This flat conductor gathers the positive current of a rectifier on top of an alumina tile, 54 x 42 mm; all positions are from the tile's centre. Two 14 mm square diode chips are soldered to it at (±13, 12), each giving 100 A mean, 141 A RMS. A terminal foot 13.5 mm wide takes the 200 A total, centred on x = -18.25 between y = -19 and -12. The negative conductor fills x = 2.5 to 25.5, y = -19.5 to 2, and must stay at least 2 mm away. Keep at least 1 mm of bare ceramic at the tile's edge. The tile carries 0.3 mm copper on its underside, which the upper side should balance. The joint to the ceramic is made at furnace heat. 50,000 a year are required.

Two chips in a row and a terminal in one front corner lead to an L. It fills a 51 x 39 mm outline, 1.5 mm inside the tile's edge, less the front right corner. The cut edges lie at x = 0 and y = 4.5, which leaves 2.5 mm to the negative conductor.

The right-hand arm is 15 mm wide, so its chip has 0.5 mm of copper beyond it on both sides. With 0.3 mm of thickness, chosen to match the underside, the arm has 4.5 mm² for 141 A, or 31 A/mm². That is high, and bearable only because the path is short and the ceramic cools it over its whole face.

The piece is blanked from oxygen-free strip, which suits the brazing furnace. All six corners have a 1 mm radius.

The part in OpenSCAD (millimetres):

```openscad
// Plus island.

$fn = 96;

FOIL_T = 0.3;
FOIL_R = 1;
FOIL_L = 39;
DC_FOIL_W = 51;
ISLAND_GAP = 2.5;
MINUS_W = 23;  // the minus island takes the front right corner of the DC substrate
MINUS_L = 21.5;
EDGE_X = DC_FOIL_W / 2;
EDGE_Y = FOIL_L / 2;
SPLIT_X = EDGE_X - MINUS_W - ISLAND_GAP;
SPLIT_Y = MINUS_L + ISLAND_GAP - EDGE_Y;
PLUS_OUTLINE = [
    [-EDGE_X, -EDGE_Y],
    [SPLIT_X, -EDGE_Y],
    [SPLIT_X, SPLIT_Y],
    [EDGE_X, SPLIT_Y],
    [EDGE_X, EDGE_Y],
    [-EDGE_X, EDGE_Y]
];

// Rounds the outer and inner corners of a 2D outline
module fillet(r) {
    offset(r = r)
        offset(r = -2 * r)
            offset(delta = r)
                children();
}

module island() {
    linear_extrude(height = FOIL_T)
        fillet(FOIL_R)
            polygon(PLUS_OUTLINE);
}

island();
```
